- Holds soft live animals that an underwater vehicle sucks up. The crew must see them from all sides.
- The catch needs at least 3 litres. A flat screen, 49 mm off the axis, divides it from the pump's side.
- Datum: the seat on the base. The base has a spigot of 149.6 mm, 4 high; it is acrylic and stays in for good.
- On top sits a removable lid with a spigot of 149.6 mm, 12 long. Its O-ring measures 151.7 mm over the outside before it goes in.
- The lid can close at most 234 mm above the datum.
- Three upright rods of 5 mm stand on a 90 mm radius round the axis.
- A round duct, 70 mm outside, enters from one side with its axis 73 mm above the datum. It is acrylic too and stays in.
- The pump can pull 0.2 bar below the sea outside.
- Used wet and handled on deck; six a year.

Seeing the animals points to acrylic, and so do base and duct, which can then be cemented in. Cast tube of 160 x 5 mm fits: its 150 mm bore takes both spigots, and its outside clears the rods by 7.5 mm.

At 232 mm long, with 4 mm lost to the base and 12 to the lid, the catch has 156 cm² x 216 mm = 3.4 litres.

The wall has to resist 0.2 bar from outside. As a plain thin tube it would buckle at about 2.3 bar, which leaves room for the hole in its side.

The O-ring is larger than the bore, so a sharp rim would cut it. The mouth is turned open to 152.2 mm, wider than the free ring, and narrows over 3.5 mm at 17 degrees.

The lathe faces both ends and cuts this lead-in. The side hole is milled to 70.2 mm, through one wall only, which leaves 0.1 mm all round for cement.

The model, in FreeCAD:

```python
"""Canister."""

import FreeCAD as App
import Part
from FreeCAD import Vector

COLLAR_FOOT = 79
CANISTER_D = 160
CANISTER_WALL = 5
CANISTER_L = 232
CANISTER_FLOOR = 6
CANISTER_BORE, CANISTER_MOUTH, CANISTER_LEAD = CANISTER_D - 2 * CANISTER_WALL, 152.2, 3.5  # ISO 3601-2: a lead-in of 17 degrees, wider than the lid's O-ring, its edges polished round
CANISTER = [(CANISTER_D, 0), (CANISTER_D, CANISTER_L), (CANISTER_MOUTH, CANISTER_L), (CANISTER_BORE, CANISTER_L - CANISTER_LEAD), (CANISTER_BORE, 0)]
DUCT_D = 70
DUCT_AT = COLLAR_FOOT - CANISTER_FLOOR


def half_section(profile):
    points = [Vector(d / 2, 0, z) for d, z in profile]
    return Part.Face(Part.makePolygon(points + points[:1]))


canister = half_section(CANISTER).revolve(Vector(0, 0, 0), Vector(0, 0, 1), 360)
duct = Part.makeCylinder((DUCT_D + 0.2) / 2, CANISTER_D, Vector(0, 0, DUCT_AT), Vector(1, 0, 0))
canister = canister.cut(duct)

result = canister
Part.show(result)
```
